Each axle of a mecanum vehicle is a downward U bent from 6.35 mm steel plate, 120 mm wide and 372 mm over its legs, with an outer bend radius of 14.35 mm. It hangs on a pivot at its middle, while each wheel pushes up with as much as 1400 N, 246 mm from the middle. This part stiffens one open edge of the U, and there is one on each edge. Measured down from the top of the web, the legs end at 110 mm, and a 7 mm motor cable crosses the edge at 63.5 mm, 70 mm either side of the middle. Yearly need: 480.

The web alone has a section modulus of 120 × 6.35² / 6 = 806 mm³. At the pivot it would see 1400 × 246 / 806 = 427 MPa, and S235 yields at 235 MPa. It needs depth, not thickness.

A flat plate of 3.04 mm steel on each edge gives that depth. With two ribs 52 mm deep, the section modulus rises to about 4500 mm³ and the stress falls to about 76 MPa.

The rib is S235 like the U, so the two weld without trouble. It is one laser-cut blank with no bends.

In the middle its lower edge stops at 52 mm, which leaves 8 mm over the motor cables. From 110 mm outward it slopes down at 45° to 95 mm deep, so that it also braces the legs that carry the wheels. The upper corners have the U's own outer radius, and the seam can follow the bend.

CAD program (build123d, mm):

```python
"""Axle rib."""

from functools import cache
from build123d import *

THIN = 3.04
THICK = 6.35
CHEEK_Y = 186  # outer face of the legs that carry the wheel units
ROCKER_TOP = 165
ROCKER_BEND = 8
RIB_FOOT, RIB_END = 113, 70  # lower edge of the ribs that box the axle in: in the middle, and at the legs


@cache
def make_axle_rib():
    """Welded to each edge of the axle's U, which alone would bend under the vehicle. Y is the height above the floor; the top of the web lies at ROCKER_TOP."""
    half = [(CHEEK_Y - 76, RIB_FOOT), (CHEEK_Y - 33, RIB_END), (CHEEK_Y, RIB_END), (CHEEK_Y, ROCKER_TOP)]
    with BuildPart() as rib:
        with BuildSketch() as blank:
            Polygon(*half, *[(-u, v) for u, v in half[::-1]], align=None)
            fillet(blank.vertices().group_by(Axis.Y)[-1], ROCKER_BEND + THICK)
        extrude(amount=THIN)
    return rib.part


result = make_axle_rib()
```
